Design the metal centre of a running wheel for a pallet shuttle cart; 1,200 are needed a year. An elastomer tread, 120 mm outside, 8 mm thick and 50 mm wide, is bonded around it.

Taking the wheel's inner face as datum, that face seats on an axle shoulder with a root radius of 0.8 mm. The axle end is 30 mm in diameter, reaches 39 mm beyond the shoulder and carries an 8 × 7 × 32 mm parallel key. A cap 42 mm in diameter and 8 mm thick, drawn up by a central screw, must clamp the wheel and stay within the 50 mm width, because a rail web passes 5 mm outside. The wheel carries up to 5.4 kN, and braking can put 130 N m through it. It works in a dry, dusty warehouse.

An 8 mm tread inside 120 mm fixes the rim at 104 mm diameter and 50 mm width. The part is turned from C45 bar and the keyway is broached. The rim is knurled to hold the tread.

The hub is 40 mm long, 1 mm more than the axle end, so the cap clamps the hub and not the axle. A dish 86 mm in diameter and 10 mm deep takes the 8 mm cap, which ends 2 mm inside the wheel's outer face. The dish leaves a rim 9 mm thick under the tread, and its corner is rounded to 2 mm.

At 130 N m the key pushes with 130 / 0.015 = 8.7 kN. On 24 mm of straight key, 3 mm high, that is about 120 N/mm², which C45 bears. A 1 mm chamfer at the inner end of the bore clears the shoulder's 0.8 mm root, so the wheel seats on its face.

The model, in OpenSCAD:

```openscad
// Wheel core. Its inner face is z = 0; the outer one is dished for the end cap. The rim is knurled, and keys the tread.

$fn = 180;

WHEEL_W = 50;
CORE_D = 104;
HUB_L = 40;
DISH_D = 86;
DISH_R = 2;
WHEEL_BORE = 30;
LEAD_IN = 1;
// DIN 6885: bore, width, height, depth in shaft and hub
KEYS = [
    [20, 6, 6, 3.5, 2.8],
    [28, 8, 7, 4, 3.3],
    [30, 8, 7, 4, 3.3],
    [32, 10, 8, 5, 3.3],
    [35, 10, 8, 5, 3.3],
    [38, 10, 8, 5, 3.3],
];
eps = 0.01;

// The section of a hub's DIN 6885 keyway, toward +x.
module keyway(bore) {
    key = KEYS[search(bore, KEYS)[0]];
    translate([0, -key[1] / 2])
        square([bore / 2 + key[4], key[1]]);
}

bore = WHEEL_BORE / 2;
rim = CORE_D / 2;

module outline() {
    // rounds the corner at the foot of the dish, the only inner one
    offset(r = -DISH_R) offset(delta = DISH_R)
        polygon([
            [bore, LEAD_IN],
            [bore + LEAD_IN, 0],
            [rim, 0],
            [rim, WHEEL_W],
            [DISH_D / 2, WHEEL_W],
            [DISH_D / 2, HUB_L],
            [bore, HUB_L],
        ]);
}

difference() {
    rotate_extrude() outline();
    translate([0, 0, -eps])
        linear_extrude(HUB_L + 2 * eps) keyway(WHEEL_BORE);
}
```
